Background: in a manual indexing head, a sprung pin drops into this part to set the spindle at any of twelve equal angles. The user turns it by its rim.

Requirements, measured forwards from the face that the pin enters:
- Pin: 3.495 mm parallel tip with a 0.5 mm chamfer, entering 3.5 mm, 17.5 mm from the spindle's axis.
- Spindle: 11.98 mm shank, its tail face at 1 mm. A 3 x 3 mm key stands 1.2 mm out of the shank and slides in from the tail.
- A 17 mm washer and M6 screw pull this part against the spindle's tail.
- A thrust shim, 12 x 18 mm, runs at 9.96 mm.
- The base has a pocket that clears a radius of 23.5 mm, from -0.7 to 8.3 mm.
- The whole head may err by 5 arc-minutes.
- One position must be marked as zero.
- Chips and cutting oil. 100 a year.

Accuracy sits in twelve holes, so they are drilled and reamed in one set-up. On the 35 mm circle that the pin sets, a hole 0.01 mm out of place costs 2.0 arc-minutes, leaving the rest for play. The blank is turned from pre-hardened 42CrMo4, so no heat treatment moves the holes afterwards.

The disc is 45 mm across and 6.5 mm thick, with 3.25 mm of metal outside the holes. Each 3.5 mm hole has a 0.5 mm countersink to catch the pin.

An 18 mm boss runs on to the thrust shim and lengthens the seat. The 11.99 mm bore stops at a 1 mm lip with a 9 mm hole. The end screw clamps that lip to the spindle's tail, so its force stays out of the bearing. The keyway is broached right through. A small groove near the rim marks zero.

The part in CadQuery (millimetres):

```python
"""Index plate."""

import cadquery as cq

EDGE = 0.3  # edge break
END_FLOAT = 0.04
SHIM_T = 0.5
UPRIGHT_T = 18
BUSH_L = 19.5
FLANGE_T = 1
RING_X = UPRIGHT_T + FLANGE_T
THRUST_X = RING_X - BUSH_L - END_FLOAT - SHIM_T
PLATE_D, PLATE_T, PLATE_X = 45, 6.5, -11
HOLES, HOLE_D, HOLE_CSK, HOLE_CIRCLE = 12, 3.5, 4.5, 35
TICK_R, TICK_L, TICK_W, TICK_ANGLE = 21.2, 1.2, 0.4, 120
BOSS_D, PLATE_BORE, LIP_D, LIP_T = 18, 11.99, 9, 1
PLATE_L = THRUST_X - PLATE_X
SHANK_D = 12
KEY_W = 3
KEY_WAY = 1.4


def turned(outline):
    """An outline of (radius, z), closed to the axis and revolved."""
    points = [(0, outline[0][1]), *outline, (0, outline[-1][1])]
    return cq.Workplane("XZ").polyline(points).close().revolve(360, (0, 0), (0, 1))


def land(d, start, end, first=EDGE, last=EDGE):
    """Outline of one diameter, with a chamfer at its first and last edge."""
    r = d / 2
    return list(dict.fromkeys([(r - first, start), (r, start + first), (r, end - last), (r - last, end)]))


PLATE_OUTLINE = land(PLATE_D, 0, PLATE_T) + [(BOSS_D / 2 + 1, PLATE_T)] + land(BOSS_D, PLATE_T + 1, PLATE_L, 0)

plate = (
    turned(PLATE_OUTLINE)
    .faces(">Z")
    .workplane(origin=(0, 0, 0))
    .cboreHole(LIP_D, PLATE_BORE, PLATE_L - LIP_T)  # the end screw clamps the lip to the spindle's end
)
plate = plate.faces(">Z").edges(cq.selectors.RadiusNthSelector(0)).chamfer(EDGE)

keyway = cq.Workplane("XY").box(SHANK_D / 2 + KEY_WAY, KEY_W, PLATE_L, centered=(False, True, False))
plate = plate.cut(keyway)

plate = (
    plate.faces("<Z")
    .workplane(origin=(0, 0, 0))
    .polarArray(HOLE_CIRCLE / 2, 0, 360, HOLES)
    .cskHole(HOLE_D, HOLE_CSK, 90)
)

tick = (  # zero tick
    cq.Workplane("YZ", origin=(TICK_R, 0, 0))
    .polyline([(-TICK_W / 2, 0), (TICK_W / 2, 0), (0, TICK_W / 2)])
    .close()
    .extrude(TICK_L / 2, both=True)
    .rotate((0, 0, 0), (0, 0, 1), TICK_ANGLE)
)

result = plate.cut(tick)
```
